This is the lid over the electronics on a forearm bracer. It has to open for programming and carry two rows of keys on its inside.

Heights are from the bracer's outer face. Under the ridge lies a controller 18 mm wide and 8.1 mm high. Each key row needs the lid's inside at 4.8 mm. The buttons are 2.5 mm across, with tops at 7.5 mm and 0.25 mm of travel.

Distances are measured over the lid in the flat, from the ridge, at mid-length. Key rows: 23 mm either side, three keys on one and four on the other, 21 mm apart. Permanent fixing: 38.5 mm out on the three-key side, two 2.9 mm posts 60 mm apart. Closing: 43.5 mm out on the other, two points 66 mm apart. The forearm tapers, so toward the wrist the key rows lean in by 2° and the outer lines by 4°. Fingertip loads only. Ten a year.

Opening along one edge, again and again, calls for a material that is its own hinge. The lid is 1.5 mm leather, laser-cut so that the key holes land accurately, then curved over a form.

It rises to 9.2 mm at the ridge. The 1.1 mm over the controller takes a thin lining and the line of stitches that holds it. From there it falls to 4.8 mm at the key rows. The buttons then stand 7.5 − 4.8 − 1.5 = 1.2 mm out, more than their travel, so a fingertip can click them fully. The holes are 3.5 mm, which leaves 0.5 mm all round for leather that moves.

Two rivets hold one edge and two snaps the other. The outline is about 106 × 92 mm and tapers with the forearm. Past the snaps it runs on for 14 mm, as a lip to pull.

CAD program (CadQuery, mm):

```python
"""Bracer cover. z = 0 is its inside at the ridge, 9.2 mm above the bracer's outer face; y runs toward the wrist, and is 68.5 at mid-length."""

from math import atan2, cos, degrees, hypot, radians, sin, tan
import cadquery as cq

SKIN = 1.5
PUNCH = 3
PRICK = 1.2  # thread holes are cut, and wider than an awl's
STITCH = 3.5
COVER_SEAM = (11, 6.2)
SNAP_DEEP = 3
SNAP_FLANGE = 0.6
SNAP_GAP = SNAP_DEEP + SNAP_FLANGE  # between two layers that are snapped shut
BRACER_LONG = 126
BRACER_OVALS = ((31.5, 36), (23, 28.5))  # half depth and half width at the elbow and at the wrist
BRACER_LANDS = [-60, -29, 0, 29, 62]  # the angles of the lands under the cover
COVER_OUTLINE = [(-46.5, 32, 6), (60.5, 22, 9), (54.5, 116, 9), (-41.5, 105.5, 6)]
COVER_LIFTS, COVER_RADII = (0, 4.8, 9.2, 4.8, SNAP_GAP), [8, 8, 8, 16]  # the buttons stand about as far out of the cover as its rivet caps
COVER_BASE = 2  # the land at the ridge
COVER_MIDDLE, COVER_RIVET_PITCH, COVER_SNAP_PITCH = 68.5, 60, 66
KEY_PITCH = 21
UPPER_KEYS = 3
LOWER_KEYS = 4
KEY_HOLE = 3.5
UP = cq.Vector(0, 0, 1)


def oval_land(angle, ends, length, lift):
    """The land that touches an oval cone round the z axis and faces this angle. ends: half depth and half width at z = 0 and at length."""
    c, s = cos(radians(angle)), sin(radians(angle))
    near, far = (cq.Vector(a * a * c, b * b * s, 0) * (1 / hypot(a * c, b * s)) for a, b in ends)
    across = cq.Vector(-s, c, 0)
    normal = across.cross(far + UP * length - near).normalized()
    return cq.Plane(near + normal * lift, across, normal)


def spread(count, pitch):
    return [(k - (count - 1) / 2) * pitch for k in range(count)]


def turned(angle):
    """A turn about the y axis, from z toward x."""
    return cq.Location((0, 0, 0), (0, 1, 0), degrees(angle))


def roll_between(here, there, radius):
    """The hinge of the roll that joins two lands (y along its axis, z square to the first land), its radius, angle and flat length."""
    axis = here.zDir.cross(there.zDir).normalized()
    way = axis.cross(here.zDir)
    centre = here.origin - here.zDir * radius
    centre += way * (((there.origin - centre).dot(there.zDir) - radius) / way.dot(there.zDir))
    angle = here.zDir.getAngle(there.zDir)
    return cq.Location(cq.Plane(centre, way, here.zDir)), radius, angle, angle * (radius + SKIN / 2)


lands = [oval_land(angle, BRACER_OVALS, BRACER_LONG, SKIN + lift) for angle, lift in zip(BRACER_LANDS, COVER_LIFTS)]
rolls = [roll_between(*joint) for joint in zip(lands, lands[1:], COVER_RADII)]
base = cq.Location(lands[COVER_BASE])

# where the flat pattern lies when it is held against each land
frames = [cq.Location()]
for hinge, radius, angle, length in rolls:
    frames.append(hinge * turned(angle) * cq.Location((-length, 0, 0)) * hinge.inverse * frames[-1])
shift = frames[COVER_BASE].inverse * base
frames = [frame * shift for frame in frames]


def curled(frame, hinge, radius, angle, length):
    """The part of the cover that lies in one roll. Its edges are square to the leather."""
    corners = [(hinge.inverse * frame * cq.Location((x, y, 0))).toTuple()[0] for x, y, _ in COVER_OUTLINE]

    def side(a, b, run):
        return a[1] + (run - a[0]) * (b[1] - a[1]) / (b[0] - a[0])

    steps = [k / 10 for k in range(11)]
    out = cq.Vector(sin(angle / 2), 0, cos(angle / 2))
    onward = cq.Vector(cos(angle / 2), 0, -sin(angle / 2))

    def section(reach):
        low = [(reach * tan(angle * (s - 0.5)), side(corners[0], corners[1], s * length)) for s in steps]
        high = [(reach * tan(angle * (s - 0.5)), side(corners[3], corners[2], s * length)) for s in steps]
        return (
            cq.Workplane(cq.Plane(out * reach, onward, out))
            .spline(low, parameters=steps)
            .lineTo(*high[-1])
            .spline(high[::-1], parameters=steps)
            .close()
            .val()
        )

    wedge = cq.Solid.makeLoft([section(0.6 * radius), section(radius + SKIN + 1)], True)
    tube = cq.Workplane("XZ", origin=(0, 300, 0)).circle(radius + SKIN).circle(radius).extrude(600)
    return [solid.moved(hinge) for solid in tube.intersect(cq.Workplane(obj=wedge)).solids().vals()]


def punch_place(land, x, y):
    """A place in the middle of the leather, over x, y of a land, and square to the leather where a roll passes there."""
    place = cq.Location(lands[land]) * cq.Location((x, y, SKIN / 2))
    for hinge, _, angle, _ in rolls:
        run, along, rise = (hinge.inverse * place).toTuple()[0]
        turn = atan2(run, rise)
        if 0 < turn < angle:
            return hinge * cq.Location((0, along, 0)) * turned(turn) * cq.Location((0, 0, hypot(run, rise)))
    return place


# the flat outline
flat = cq.Workplane("XY").polyline([(x, y) for x, y, _ in COVER_OUTLINE]).close().extrude(SKIN)
for x, y, corner in COVER_OUTLINE:
    flat = flat.edges("|Z").edges(cq.selectors.NearestToPointSelector((x, y, SKIN / 2))).fillet(corner)
flat = flat.solids().val()

# lands and rolls
ahead = cq.Workplane("XY").box(300, 600, 100, centered=(False, True, True))
behind = ahead.translate((-300, 0, 0))
parts = []
for k, frame in enumerate(frames):
    land = cq.Workplane(obj=flat.moved(frame))
    if k > 0:
        hinge, _, angle, _ = rolls[k - 1]
        land = land.cut(cq.Workplane(obj=behind.val().moved(hinge * turned(angle))))
    if k < len(rolls):
        land = land.cut(cq.Workplane(obj=ahead.val().moved(rolls[k][0])))
        parts += curled(frame, *rolls[k])
    parts += land.solids().vals()
cover = cq.Workplane(obj=parts[0].fuse(*parts[1:], glue=True, tol=1e-4))

# holes: diameter, land, x and y
holes = [(PUNCH, 0, 3, y) for y in spread(2, COVER_RIVET_PITCH)]
holes += [(PUNCH, 4, 0, y) for y in spread(2, COVER_SNAP_PITCH)]
holes += [(KEY_HOLE, 1, 0, y) for y in spread(UPPER_KEYS, KEY_PITCH)]
holes += [(KEY_HOLE, 3, 0, y) for y in spread(LOWER_KEYS, KEY_PITCH)]
holes += [(PRICK, COVER_BASE, 0, y + end) for y in spread(*COVER_SEAM) for end in spread(2, STITCH)]
punches = [
    cq.Solid.makeCylinder(diameter / 2, 2 * SKIN, cq.Vector(0, 0, -SKIN)).moved(punch_place(land, x, COVER_MIDDLE + y))
    for diameter, land, x, y in holes
]
cover = cover.cut(cq.Workplane(obj=cq.Compound.makeCompound(punches)))

result = cq.Workplane(obj=cover.val().moved(base.inverse))
```
